Two thin skins of 0.9 mm ASA, upper and lower, meet at the leading edge of a drone's tailplane. They need joining from inside, on the left and on the right: 400 pieces a year for 200 aircraft.

Dimensions in mm, x from the middle of the span, y aft on the aircraft:
- The inside of the nose lies at y 990.8 at x 0 and at y 1115 at x 325. It is straight, swept 21.5°, apart from a small rounding at the middle.
- The section is a symmetric four-digit aerofoil, the same above and below. Inside, it is 22 thick at the middle and 13 at x 325, and ends at y 1226.
- Ribs begin 9.5 behind the inside of the nose. The tip rib's face is at x 333.5.

At 25 m/s the air presses on the nose with about 0.4 kPa. The tailplane stands outdoors in the sun.

The skins' edges are too thin to hold each other, so the strip is a channel that sits in the nose and is bonded to both skins. Its section shrinks and sweeps along the span, which a bent or extruded profile can't follow. I sinter it in PA12.

- It laps each skin over the first 9 mm, just short of the ribs at 9.5.
- The wall is 1 mm at the edges and thicker at the nose, where the two sides run together.
- The outside stays 0.18 mm off the skins for adhesive.
- It starts 0.1 mm from the middle, so that the left and right pieces don't press on each other, and ends at x 325, clear of the tip rib.

Because the aerofoil is the same above and below, the left piece turned over fits the right side. One shape serves both, and nobody can mix up the hands.

The model, in CadQuery:

```python
"""Tailplane nose strip."""

from math import copysign, hypot, radians, tan
import cadquery as cq

BOND = 0.1  # from the middle of the span to the strip's inner end, left free
SHELL_BOND = 0.18  # line of methacrylate adhesive between the strip and the skins, and between the edges of the two skins
NOSE_STRIP = (9, 1)
TAILPLANE_SPAN, TAILPLANE_Z = 720, 400
TAILPLANE_NOSE_Y, TAILPLANE_END_Y = 986, 1226
TAILPLANE_SWEEP, TAILPLANE_APEX = 21.5, 10  # the apex is rounded over this half width
TAILPLANE_TIP, TAILPLANE_TIP_CHORD = 36, 45  # width of the rounded tip, and the chord that it ends with
TAILPLANE_THICK = (22, 12)  # in the middle and at the tip
TAIL_SKIN = 0.9
TAILPLANE_STRIP_X = 325
Y = cq.Vector(0, 1, 0)
Z = cq.Vector(0, 0, 1)


def half_thickness(u):
    """NACA four-digit thickness at the share u of the chord, for a section one unit thick."""
    return 5 * (0.2969 * u**0.5 - 0.126 * u - 0.3516 * u**2 + 0.2843 * u**3 - 0.1036 * u**4)


def tailplane_point(x, u, side):
    """A point on the inside of the tailplane's upper (1) or lower (-1) skin."""
    half, out = TAILPLANE_SPAN / 2, hypot(x, TAILPLANE_APEX)
    tip = max(0, (abs(x) - half) / TAILPLANE_TIP + 1) ** 2.5
    swept = TAILPLANE_NOSE_Y + out * tan(radians(TAILPLANE_SWEEP))
    nose = swept + (TAILPLANE_END_Y - TAILPLANE_TIP_CHORD - TAILPLANE_NOSE_Y - half * tan(radians(TAILPLANE_SWEEP))) * tip + TAIL_SKIN
    thick = (TAILPLANE_THICK[0] + (TAILPLANE_THICK[1] - TAILPLANE_THICK[0]) * out / half) * (1 - 0.97 * tip)
    return cq.Vector(x, nose + u * (TAILPLANE_END_Y - nose), TAILPLANE_Z + side * (SHELL_BOND / 2 + thick * half_thickness(u)))


def curve(points):
    return cq.Edge.makeSpline(points, parameters=list(range(len(points))))


def skin_point(point, x, u, side, depth):
    """A point of an aerofoil, depth outside the skin's inner face."""
    along = point(x, min(u + 1e-6, 1), side) - point(x, max(u - 1e-6, 0), side)
    out = cq.Vector(0, -1, 0) if u == 0 else cq.Vector(0, 0, side) if u == 1 else cq.Vector(0, -along.z, along.y).normalized() * side
    lean = (point(x, u, side) - point(x - copysign(0.01, x), u, side)).dot(out) / 0.01
    return point(x, u, side) + out * (depth * min(hypot(1, lean), 3))


def closed(first, second):
    """The wire round two curves that run the same way."""
    return cq.Wire.assembleEdges(
        [curve(first), cq.Edge.makeLine(first[-1], second[-1]), curve(second[::-1]), cq.Edge.makeLine(second[0], first[0])]
    )


point = tailplane_point
xs = (BOND, TAILPLANE_STRIP_X)
sections = 37

(depth, wall), wires = NOSE_STRIP, []
for x in (xs[0] + (xs[1] - xs[0]) * k / (sections - 1) for k in range(sections)):
    nose, tail = point(x, 0, 1), point(x, 1, 1)
    rake = hypot(1, (point(x + 0.01, 0, 1) - nose).y / 0.01)
    shares = [(side, depth / (tail - nose).y * (k / 4) ** 2) for side, ks in ((1, (4, 3, 2, 1)), (-1, (1, 2, 3, 4))) for k in ks]
    outer = [skin_point(point, x, u, side, -SHELL_BOND) for side, u in shares]
    tip = (nose + point(x, 0, -1)) * 0.5 + Y * (SHELL_BOND * rake)
    ends = outer[0] - Z * wall, outer[-1] + Z * wall
    middle = (ends[0] + ends[1]) * 0.5
    root = tip + (middle - tip) * (1.5 * wall * rake / depth)
    inner = [root + (middle - root) * (k / 2) ** 2 + (ends[0] - middle) * (k / 2) for k in range(2, -3, -1)]
    wires.append(closed([*outer[:4], tip, *outer[4:]], inner))

result = cq.Workplane(obj=cq.Solid.makeLoft(wires))
```
